Background: two pivots on a camera crane's boom, one for the nose and one for the control box, each turn on a 25 mm axle across the boom. One common piece holds the plain bearings at both places, so 120 are made a year.

- The boom is a hollow aluminium section, 90 mm wide over its outer faces, with 3 mm side walls. Its holes are bored to suit, up to 45 mm.
- A flanged bush enters from each side: 28 mm outside, 15 mm long under the flange. The flange is 35 mm across and must lie flat at the boom's outer face.
- Both bushes must line up, since one stiff axle runs through them.
- Worst load: 900 N across the axle, at the nose. Part of it comes from the nose's levelling rod, which runs 26 mm to one side of the boom's middle.
- Slow rocking motion, dry surroundings.

Two short cups would depend on the boom's walls for alignment. One tube through both walls can have its bushes' seats bored in a single chucking, so I turn it from 6061 at the boom's full width of 90 mm.

The bush flange settles the outside diameter. At 36.08 mm with a 0.5 mm chamfer, the end face is 35.08 mm across and just supports the whole 35 mm flange. The 0.08 mm of interference in a 36 mm hole holds the tube in the thin walls without a screw.

The levelling rod's offset loads one wall more than the other. Even if that wall took all 900 N, the chamfer leaves 36 × 2.5 mm of it to bear on, which makes 10 MPa, little for 6061. The bore is 28 mm from end to end, which leaves a 4 mm wall and needs no inner shoulder, because the flanges set the bushes' depth. The same chamfer inside leads the bushes in. It is anodised black.

CAD program (build123d, mm):

```python
"""Cross tube."""

from functools import cache
from build123d import *

LEAD = 0.5  # lead-in chamfer
TUBE_PRESS = 0.08
BOOM_W = 90
CROSS_TUBE_D = 36
BUSH = (25, 28, 16.5, 35, 1.5)
LOW = (Align.CENTER, Align.CENTER, Align.MIN)


def rounds(*steps, mode=Mode.ADD):
    """Turned steps (diameter, from z, to z)."""
    for d, low, high in steps:
        with Locations((0, 0, low)):
            Cylinder(d / 2, high - low, align=LOW, mode=mode)


def bores(*steps):
    rounds(*steps, mode=Mode.SUBTRACT)


@cache
def ring(bore, outside, length, broken=0):
    """A washer, spacer or length of tube, standing on z = 0."""
    with BuildPart() as piece:
        rounds((outside, 0, length))
        bores((bore, 0, length))
        if broken:
            chamfer(piece.edges().filter_by(GeomType.CIRCLE), broken)
    return piece.part


@cache
def make_cross_tube():  # carries the bushes of the nose's and the control box's pivots
    return ring(BUSH[1], CROSS_TUBE_D + TUBE_PRESS, BOOM_W, LEAD)


result = make_cross_tube()
```
